Inside a servo, one deck must position the motor, sensor, gear pins and lower output bearing. Heights are from its underside, x from the output axis.

- Shell pocket: 38.5 × 18.5 mm, R1.1, centred at x = 10, 5 mm deep. The top cover clamps the deck; M2 screws pass at x = −7.6 and 27.6, y = ±7.6.
- Motor below, x = 18.6: boss 5 × 1 mm, M2 threads at y = ±5, pinion 3.2 mm across up to 3.7.
- Bearing 12 × 3 mm: x = 0, −1 to 2; 225 N.
- Potentiometer 11 mm across: x = 0, −6.3 to −1.8, with a 6 mm tongue toward −x.
- Bush 4.2 mm, flange 5 × 0.4 mm: x = 10.65, 0.1 to 2.2; 135 N. A 13.9 mm wheel turns above it, 2.3 to 3.5.
- Pin 2 mm: x = 19.65, from 4.5. A gear with a 6.2 mm hollow turns round its support, roof at 6.85.
- Cover dowels 1.5 mm: (6.2, 7.6), (25, −7.6).
- 50,000 a year.

Gear centres must agree from piece to piece, so one moulding in glass-filled nylon holds all the lower seats. The floor is 2 mm thick, with a 1.2 mm rim.

The rim is 5.1 mm high in a 5 mm pocket. It stands 0.1 mm proud, so the cover clamps the deck and not the shell. The corners are forked round the case screws.

The motor's boss enters a 5.02 mm pilot, which sets the first mesh. The 2 mm pin stands only 1.05 mm from the motor's axis, so its seat cannot go down through the floor. A 5.6 mm tower bridges the motor pinion and takes the lowest 2.2 mm of the pin. It is cut away toward the 13.9 mm wheel and fits inside the hollow gear.

The bearing's pocket is 11.98 mm, a push fit. A 0.8 mm shoulder separates it from the potentiometer's nest below, which is notched for the tongue and has a screw boss beside it. Sockets of 1.6 mm take the dowels.

The model, in CadQuery:

```python
"""Gear deck. Carries motor, potentiometer, gear pins and the lower bearing

Its rim stands proud of the shell, so the whole pull of the case screws clamps it: at 200 N each and a friction of 0.15,
the top cover alone holds it to 2.1 N m, against the 1.3 N m that the gears put on it at stall."""

import math
import cadquery as cq


class Gear:
    def __init__(self, module, teeth, shift, width):
        self.module, self.teeth, self.shift, self.width = module, teeth, shift, width


CASE_L = 40
CASE_W = 20
CASE_X = 10  # middle of the case, from the output axis
SHELL_Z = 16
SHELL_H = 17
TOP_H = 12.4
SEAM = 0.1
TOP_Z = SHELL_Z + SHELL_H + SEAM
DRAFT = 0.5
SKIN = 0.8
SCREW_IN = 2.4  # case screws, from both sides of a corner
SCREW_DX, SCREW_DY = CASE_L / 2 - SCREW_IN, CASE_W / 2 - SCREW_IN
CORNERS = [(CASE_X + i * SCREW_DX, j * SCREW_DY) for i in (-1, 1) for j in (-1, 1)]
M2_CLEAR = 2.2
TOP_PILOT_H = 4
PILOT_FLOOR = 0.6
RIB_Z = TOP_Z + TOP_H - TOP_PILOT_H - PILOT_FLOOR
DOWELS = [(6.2, SCREW_DY), (25, -SCREW_DY)]  # moulded on the top cover; three crush ribs centre each in the deck
DOWEL_D = 1.5
DOWEL_BOSS_R = 1.5
REBATE_WALL = 0.75
DECK_REBATE_H = 5
FIT, LEAD_IN = 0.1, 0.3  # a side, at pilots and rebates
MOTOR_PINION, FIRST_WHEEL = Gear(0.3, 8, 0.3, 2.3), Gear(0.3, 45, -0.3, 1.2)
FIRST_PINION, SECOND_WHEEL = Gear(0.3, 11, 0.4, 3.2), Gear(0.3, 49, -0.4, 1.2)  # the fewest teeth that leave a rim round the centre pin
SECOND_PINION = Gear(0.4, 10, 0.4, 5.7)
CENTRE_X = 10.65  # working centre distance of the shifted last mesh
MOTOR_X = CENTRE_X + MOTOR_PINION.module * (MOTOR_PINION.teeth + FIRST_WHEEL.teeth) / 2
SECOND_X = CENTRE_X + FIRST_PINION.module * (FIRST_PINION.teeth + SECOND_WHEEL.teeth) / 2
SECOND_FLOAT = 0.15
PIN_D = 2
TOWER_PRESS = 0.02
BUSH_D = 4.2
BUSH_PROUD = 0.2
LOWER_BUSH_H, BUSH_FLANGE_D, BUSH_FLANGE_H = 2.1, 5, 0.4
BUSH_SEAT = BUSH_D - 0.03  # moulded; the bush's knurl bites into it
BREAK = 0.1  # edge break on small turned pieces
DECK_Z, DECK_T = SHELL_Z + SHELL_H - DECK_REBATE_H, 2
LOWER_BUSH_Z = DECK_Z + DECK_T + BUSH_PROUD - LOWER_BUSH_H
UPPER_BUSH_Z = RIB_Z - BUSH_PROUD
MOTOR_PINION_Z = DECK_Z + 1.4
SECOND_PINION_Z = UPPER_BUSH_Z - SECOND_FLOAT - SECOND_PINION.width
SECOND_PIN_Z = 32.5
LOWER_BEARING_D, LOWER_BEARING_W = 12, 3  # MR126, static rating 295 N: 148 N from the teeth at stall, and up to 18 N from the payload; 225 N from teeth and stop pin when the output stalls against its end stop
LOWER_BEARING_Z = DECK_Z + DECK_T - LOWER_BEARING_W
NYLON_PRESS = 0.02
LOWER_SEAT_D = LOWER_BEARING_D - NYLON_PRESS
MOTOR_BOSS_D = 5
MOTOR_BOSS_H = 1
MOTOR_SCREW_Y = 5
MOTOR_SEAT_D = MOTOR_BOSS_D + 0.02  # a snug pilot, which sets the first mesh
RIM_T, EAR_R = 1.2, 2.2
GATE_W, GATE_SINK = 3, 0.4  # the moulding gate lies back, so that its stub clears the shell
TOWER_D, PINION_ROOM_D, GEAR_GAP = 5.6, 3.7, 0.2
POT_D = 11
POT_H = 4.5
POT_TONGUE_W = 6
POT_Z = LOWER_BEARING_Z - SKIN - POT_H
NEST_D, NEST_SEAT_D, NEST_H = 14.4, 9.8, 4.3
POT_SCREW_R, POT_SCREW_ANGLE, POT_BOSS_D, POT_PILOT_H = 7.6, 45, 4, 5.8
POT_CLAMP = 0.15  # the boss stops short, so that the screw's head always bears on the potentiometer
POT_SCREW_D = 2
AXIS = [(0, 0)]


def polar(r, degrees):
    return r * math.cos(math.radians(degrees)), r * math.sin(math.radians(degrees))


POT_SCREW_AT = polar(POT_SCREW_R, POT_SCREW_ANGLE)
MOTOR_SCREWS = [(MOTOR_X, y) for y in (-MOTOR_SCREW_Y, MOTOR_SCREW_Y)]
PINS = [(CENTRE_X, 0), (SECOND_X, 0)]
DECK_GATE_X = CASE_X + CASE_L / 2 - REBATE_WALL - FIT - GATE_SINK


def slope(height, angle=DRAFT):
    """How far a drafted side leans over that height."""
    return height * math.tan(math.radians(angle))


def bosses(places, z0, z1, d, angle=0):
    """Round bosses, or tools for holes, d across at z0 and drafted toward z1."""
    height = abs(z1 - z0)
    way = cq.Vector(0, 0, math.copysign(1, z1 - z0))
    solids = []
    for x, y in places:
        foot = cq.Vector(x, y, z0)
        if angle:
            solids.append(cq.Solid.makeCone(d / 2, d / 2 - slope(height, angle), height, foot, way))
        else:
            solids.append(cq.Solid.makeCylinder(d / 2, height, foot, way))
    return cq.Workplane("XY").newObject(solids)


def lead_ins(places, z, way, d, size=LEAD_IN):
    """Chamfers for the mouths of holes, d across, that run up (1) or down (-1) from z."""
    return bosses(places, z, z + way * (size + BREAK), d + 2 * size, 45)


def room(z, inset=0):
    """Outline of the inside of the rim, clear of the ears round the case screws and of the gate recess."""
    wall = REBATE_WALL + FIT + RIM_T + inset
    x, y = CASE_L / 2 - wall, CASE_W / 2 - wall
    ear_x, ear_y = SCREW_DX - EAR_R - inset, SCREW_DY - EAR_R - inset
    r = 0.3 - inset
    gate_x, gate_y = DECK_GATE_X - RIM_T - CASE_X - inset, GATE_W / 2 + RIM_T + inset
    # Ends of the three arcs in each corner
    corner = [(x, ear_y - r), (x - r, ear_y), (SCREW_DX, ear_y), (ear_x, SCREW_DY), (ear_x, y - r), (ear_x - r, y)]
    outline = (
        cq.Workplane("XY", origin=(CASE_X, 0, z))
        .moveTo(gate_x, -gate_y)
        .lineTo(gate_x, gate_y)
        .lineTo(x, gate_y)
    )
    for i, j in ((1, 1), (-1, 1), (-1, -1), (1, -1)):
        points = [(i * px, j * py) for px, py in corner][:: i * j]
        for start, end in zip(points[::2], points[1::2]):
            outline = outline.lineTo(*start).tangentArcPoint(end, relative=False)
    return outline.lineTo(x, -gate_y).close().val()


def tip_d(gear):
    return gear.module * (gear.teeth + 2 + 2 * gear.shift)


rim, bearing, tower = TOP_Z - DECK_Z, LOWER_BEARING_Z - DECK_Z, SECOND_PINION_Z - SECOND_FLOAT - DECK_Z
pot_top, flange = POT_Z + POT_H - DECK_Z, LOWER_BUSH_Z + LOWER_BUSH_H - BUSH_FLANGE_H - DECK_Z

# Each corner ends in a fork round its case screw
outline = (
    cq.Sketch()
    .rect(CASE_L - 2 * (REBATE_WALL + FIT), CASE_W - 2 * (REBATE_WALL + FIT))
    .vertices()
    .chamfer(2 * (SCREW_IN - REBATE_WALL - FIT))
)
deck = cq.Workplane("XY", origin=(CASE_X, 0, 0)).placeSketch(outline).extrude(rim, taper=DRAFT)
deck = deck.cut(bosses(CORNERS, rim, 0, M2_CLEAR + 2 * slope(rim), DRAFT))

# Gate recess in the deck's edge at the motor end
gate = (
    cq.Workplane("XY", origin=(0, 0, rim))
    .moveTo(DECK_GATE_X - slope(rim) + GATE_W / 2, 0)
    .rect(GATE_W, GATE_W + 2 * slope(rim))
    .extrude(-rim, taper=DRAFT)
)
deck = deck.cut(gate)

# Inside of the rim
inside = cq.Solid.makeLoft([room(DECK_T, slope(rim - DECK_T, 1)), room(rim)], True)
deck = deck.cut(cq.Workplane(obj=inside))

# Sockets of the top cover's dowels
for x, y in DOWELS:
    wall_y = math.copysign(CASE_W / 2 - REBATE_WALL - RIM_T / 2, y)
    socket = (
        cq.Workplane("XY", origin=(0, 0, DECK_T))
        .moveTo(x - DOWEL_BOSS_R, wall_y)
        .lineTo(x - DOWEL_BOSS_R, y)
        .threePointArc((x, y - math.copysign(DOWEL_BOSS_R, y)), (x + DOWEL_BOSS_R, y))
        .lineTo(x + DOWEL_BOSS_R, wall_y)
        .close()
        .extrude(rim - DECK_T, taper=DRAFT)
    )
    deck = deck.union(socket)
deck = (
    deck.cut(bosses(DOWELS, rim, 0, DOWEL_D + FIT))
    .cut(lead_ins(DOWELS, rim, -1, DOWEL_D + FIT, 2 * BREAK))
)

# Tower of the second pin, over the motor pinion and open toward the first wheel
deck = (
    deck.union(bosses(PINS[1:], DECK_T, tower, TOWER_D, DRAFT))
    .cut(bosses(PINS[:1], tower, DECK_T, tip_d(FIRST_WHEEL) + 2 * GEAR_GAP + BREAK, DRAFT))
    .cut(bosses(PINS[1:], tower, SECOND_PIN_Z - DECK_Z, PIN_D - TOWER_PRESS))
    .cut(lead_ins(PINS[1:], tower, -1, PIN_D - TOWER_PRESS))
    .cut(bosses([(MOTOR_X, 0)], 0, MOTOR_PINION_Z + MOTOR_PINION.width + GEAR_GAP - DECK_Z, PINION_ROOM_D, DRAFT))
    .cut(bosses([(MOTOR_X, 0)], 0, MOTOR_BOSS_H + BREAK, MOTOR_SEAT_D))
    .cut(bosses(MOTOR_SCREWS, 0, DECK_T, M2_CLEAR))
)

# Seat of the centre pin's bush
deck = (
    deck.cut(bosses(PINS[:1], DECK_T, 0, BUSH_SEAT))
    .cut(bosses(PINS[:1], DECK_T, flange, BUSH_FLANGE_D + 2 * FIT))
)

# Pocket of the lower bearing, and under its shoulder the potentiometer's nest, notched for its tongue
tongue = (
    cq.Workplane("XY", origin=(0, 0, -NEST_H))
    .moveTo(-(NEST_D / 2 + 1) / 2, 0)
    .rect(NEST_D / 2 + 1, POT_TONGUE_W + 2 * FIT)
    .extrude(NEST_H + pot_top, taper=DRAFT)
)
deck = (
    deck.union(bosses(AXIS, 0, -NEST_H, NEST_D, DRAFT))
    .union(bosses([POT_SCREW_AT], 0, POT_Z + POT_CLAMP - DECK_Z, POT_BOSS_D, DRAFT))
    .cut(bosses(AXIS, POT_Z - DECK_Z, pot_top, POT_D + 2 * FIT + BREAK, DRAFT))
    .cut(lead_ins(AXIS, -NEST_H, 1, POT_D + 2 * FIT + BREAK))
    .cut(bosses(AXIS, pot_top, bearing, NEST_SEAT_D, 1))
    .cut(bosses(AXIS, DECK_T, bearing, LOWER_SEAT_D))
    .cut(lead_ins(AXIS, DECK_T, -1, LOWER_SEAT_D))
    .cut(tongue)
    .cut(bosses([POT_SCREW_AT], POT_Z - DECK_Z, POT_Z - DECK_Z + POT_PILOT_H, 0.8 * POT_SCREW_D, DRAFT))
)

result = deck
```
